The end plate of a slide is pushed by a hollow rod. This piece joins the two, one per product and 1,200 a year.

Take the end plate's rear face as datum. The rod's front face is 8 mm behind it. The rod is 22 mm in diameter, with an M18 x 1 internal thread 13 mm deep; the joint is tightened to 10 N·m. The end plate is held by an M8 x 16 screw from the front, whose head bears 4.5 mm ahead of the datum. The plate can shift 0.5 mm sideways until that screw is tight, so the contact must be flat.

During assembly a cover with a 22.5 mm bore is slipped over this piece. A ball screw's tip comes no nearer than 34 mm behind the datum. The load is 180 N in use and up to 750 N at a stop. The piece stands in open workshop air.

Small, round and threaded inside and out: this is bar work in 11SMnPb30, which cuts quickly and gives clean threads. It rusts in open air, so it is nickel plated.

The head is 8 mm long and fills the gap between plate and rod. At 21 mm in diameter it passes through the cover. Its flat front face lets the end plate settle sideways before the M8 screw clamps it.

Behind the head, a 12 mm nose has M18 x 1 thread, with a 2 mm relief so that the head seats on the rod. The M8 thread goes right through; the screw engages 16 − 4.5 = 11.5 mm of it. Two flats, 19 mm across and 5 mm long, take a spanner for the 10 N·m and for holding against the M8 screw.

CAD program (CadQuery, mm):

```python
"""Socket."""

import cadquery as cq

LEAD_IN = 0.5
RELIEF_W = 2  # thread reliefs
PLATE_X = -23
PLATE_THIN = 10
ROD_X = -5
ROD_M = 18
NOSE_L, NOSE_NECK_D = 12, 16.5
SOCKET_D, SOCKET_L, SOCKET_AF, SOCKET_FLAT_L = 21, ROD_X - PLATE_X - PLATE_THIN, 19, 5


def half_section(corners):
    """Sketch of a round piece from its corners (diameter, z)."""
    return cq.Workplane("XZ").polyline([(d / 2, z) for d, z in corners]).close()


def spanner_flats(across, z, length):
    return (
        cq.Workplane("XY", origin=(0, 0, z))
        .pushPoints([(0, across), (0, -across)])
        .rect(2 * across, across)
        .extrude(length)
    )


head = SOCKET_L
socket = (
    half_section([(8, 0), (SOCKET_D - 1, 0), (SOCKET_D, LEAD_IN), (SOCKET_D, head),
                  (NOSE_NECK_D, head), (NOSE_NECK_D, head + RELIEF_W), (ROD_M, head + RELIEF_W), (ROD_M, head + NOSE_L - 0.7),
                  (ROD_M - 1.4, head + NOSE_L), (8, head + NOSE_L)])
    .revolve(360, (0, 0, 0), (0, 1, 0))
    .cut(spanner_flats(SOCKET_AF, 0, SOCKET_FLAT_L))
)

result = socket
```
